This part carries a motorcycle's footpeg and brake pedal on the frame. Datum: the pivot axis at the part's outboard face.

- Holds a 21.97 mm steel journal whose end must seat 29 mm inboard of the datum. The journal has an M8 tapped cross hole 12 mm inboard, rising forward at 45°, for a 35 mm socket screw.
- The pedal's bush flange, 32 mm across, runs against the outboard face.
- The frame face lies 26 mm inboard, starting 28 mm ahead of the axis. Behind that there is 10 mm more room.
- Two 3/8 inch frame screws with 19 mm washers: 43 mm ahead and 40 mm below; 104 mm ahead and 71 mm below.
- Keep clear the space lower than 26 mm below the axis and less than 20 mm ahead of it; the pedal's crank swings there.
- The lower outboard edge must clear the road in bends.
- Load: 1,500 N down, 154 mm outboard, from the footpeg. A panic stop adds 700 N down on the pedal, 74 mm outboard, and 4,300 N from its rod, forward and rising at 13°, 23 mm inboard. Rain and salt.
- 4,000 a year.

The footpeg's load tips the journal in its socket with 1,500 N x 168 mm = 252 N m about mid-depth. Over 22 x 29 mm that peaks at about 85 MPa. A panic stop adds about 70 N m the same way, 35 N m sideways and 4.2 kN of side force. With both at once the peak is about 112 MPa, which 6061-T6 bears, as it yields at about 275 MPa. At 4,000 a year a drop forging, milled on its seats, gives the strength without cutting a solid block.

The boss is 42 mm across at its root. A 30 mm cap behind it leaves a 2.5 mm floor under the 29 mm socket, so the journal's end fixes its own depth. A 10.2 mm hole in that floor lets a drift push the journal out.

The cross screw passes an 8.4 mm hole through both walls, with a flat seat for its head.

The web runs forward and down to the frame screws, and its rear edge leaves the crank's space free. Its back is milled from 23 mm forward, which covers the frame face, and has a hollow that saves metal. The foot is bevelled at 35° for the road. Both screw heads sit in 20 mm counterbores. Forged sides have 3° of draft, and the outside is powder coated with the bore, the outboard face, the frame face and the screw seats masked. On those faces the coat would wear under the bush flange, or creep and slacken the screws.

The part in build123d (millimetres):

```python
"""Bracket."""

from functools import cache
from math import cos, radians, sin, tan
from build123d import *
from build123d.topology import topo_explore_connected_faces

FORK_ROLL = 45
DRAFT, STOCK = 3, 1  # of the forgings
JOURNAL_D = 22
BOLT_HOLE = 8.4
BOLT_Y = 12
BOLT_SEAT = 16.5
BOLT_SPOT = 14
BOSS_D, BOSS_L, BOSS_EDGE, BOSS_BLEND = 42, 26, 2.5, 4
BORE_DEPTH, BORE_LEAD = 29, 0.5  # the journal's end bears on the bore's floor, which fixes the pedal's end float
CAP_D, CAP_Y, CAP_EDGE = 30, 31.5, 2  # closes the bore behind the boss, but for a hole to drive the journal out
WEB_FACE, WEB_EDGE = 5, 4
WEB_OUTLINE = [(0, 17), (86, -19, 70), (145, -86, 19), (38, -81, 15), (22, -52, 30), (22.5, -25, 9), (0, -17)]  # x, z, radius
HOLLOW, HOLLOW_DEPTH = [(63, -27, 5), (80, -34, 20), (97, -54, 5), (63, -66, 6)], 9  # in the web's back
LEAN_Z, LEAN_ANGLE = -62, 35  # the foot is bevelled to clear the road in a bend
FRAME_HOLES = [(43, -40), (104, -71)]  # for two 3/8-16 UNC socket screws; the rear one stands high, against the rider's weight
FRAME_HOLE, FRAME_BORE, FRAME_SEATS = 10.2, 20, (12, 18)  # the counterbores take 3/8 inch hardened washers, 19 across
FOOT_X = 23  # ahead of this the back is milled, and bears on the frame
UP = (Align.CENTER, Align.CENTER, Align.MIN)


def slope(degrees):
    return tan(radians(degrees))


def side(y):
    """The XZ plane at y; its normal points outboard."""
    return Plane.XZ.offset(-y)


def outline(*corners):
    """A face through corners (u, v), or (u, v, radius) where they are rounded."""
    with BuildSketch(mode=Mode.PRIVATE) as shape:
        with BuildLine():
            Polyline([c[:2] for c in corners], close=True)
        make_face()
        for u, v, radius in (c for c in corners if len(c) == 3):
            fillet(shape.vertices().sort_by_distance((u, v, 0))[0], radius)
    return shape.face()


def turned(*corners):
    """A half section through corners (radius, height), closed along the axis."""
    return outline((0, corners[0][1]), *corners, (0, corners[-1][1]))


def creases(part):
    """The edges at which two faces meet at more than 20 degrees."""
    pairs = [(e, [Face(f).normal_at(e @ 0.5) for f in topo_explore_connected_faces(e, part)]) for e in part.edges()]
    return ShapeList(e for e, normals in pairs if normals[0].get_angle(normals[-1]) > 20)


@cache
def bracket_forging():
    back = BOSS_L + STOCK
    with BuildPart() as forging:
        with BuildSketch(side(back)):
            add(outline(*WEB_OUTLINE))
        extrude(amount=back - WEB_FACE, taper=DRAFT)
        split(bisect_by=Plane((0, WEB_FACE, LEAN_Z), z_dir=(0, cos(radians(LEAN_ANGLE)), sin(radians(LEAN_ANGLE)))))
        fillet([e for e in creases(forging.part) if e.center().Y < BOSS_L and e.bounding_box().max.X > BOSS_D / 2], WEB_EDGE)
        fillet([e for e in forging.faces().sort_by(Axis.Y)[-1].edges() if e.bounding_box().max.X > BOSS_D / 2], BOSS_EDGE)
        with BuildSketch(side(back)):
            add(outline(*HOLLOW))
        extrude(amount=HOLLOW_DEPTH, taper=2 * DRAFT, mode=Mode.SUBTRACT)
        fillet(forging.faces().filter_by(Plane.XZ).sort_by(Axis.Y)[1].edges(), WEB_EDGE - 1)
        with BuildSketch():
            add(turned((BOSS_D / 2 - back * slope(DRAFT), -STOCK, BOSS_EDGE), (BOSS_D / 2, back, BOSS_EDGE)))
        revolve(axis=Axis.Y)
        fillet(creases(forging.part), BOSS_BLEND)
        with BuildSketch(side(back)):
            Circle(CAP_D / 2)
        extrude(amount=back - CAP_Y, taper=DRAFT)
        fillet(forging.edges(Select.LAST).filter_by(GeomType.CIRCLE), CAP_EDGE)
    return forging.part


with BuildPart() as bracket:
    add(bracket_forging())
    with Locations((FOOT_X, BOSS_L, 0)):
        Box(300, BOSS_L, 300, align=(Align.MIN, Align.MIN, Align.CENTER), mode=Mode.SUBTRACT)
    with Locations(side(0)):
        Cylinder(BOSS_D / 2, STOCK, align=UP, mode=Mode.SUBTRACT)
        CounterSinkHole(JOURNAL_D / 2, JOURNAL_D / 2 + BORE_LEAD, BORE_DEPTH, 90)
        Hole(FRAME_HOLE / 2)
    for hole, seat in zip(FRAME_HOLES, FRAME_SEATS):
        with Locations(side(0) * Pos(hole)):
            CounterBoreHole(FRAME_HOLE / 2, FRAME_BORE / 2, seat)
    with Locations(Rot(0, 90 - FORK_ROLL, 0) * Pos(0, BOLT_Y, BOLT_SEAT)):
        Cylinder(BOLT_SPOT / 2, BOLT_SPOT, align=UP, mode=Mode.SUBTRACT)
        Hole(BOLT_HOLE / 2, BOSS_D)

result = bracket.part
```
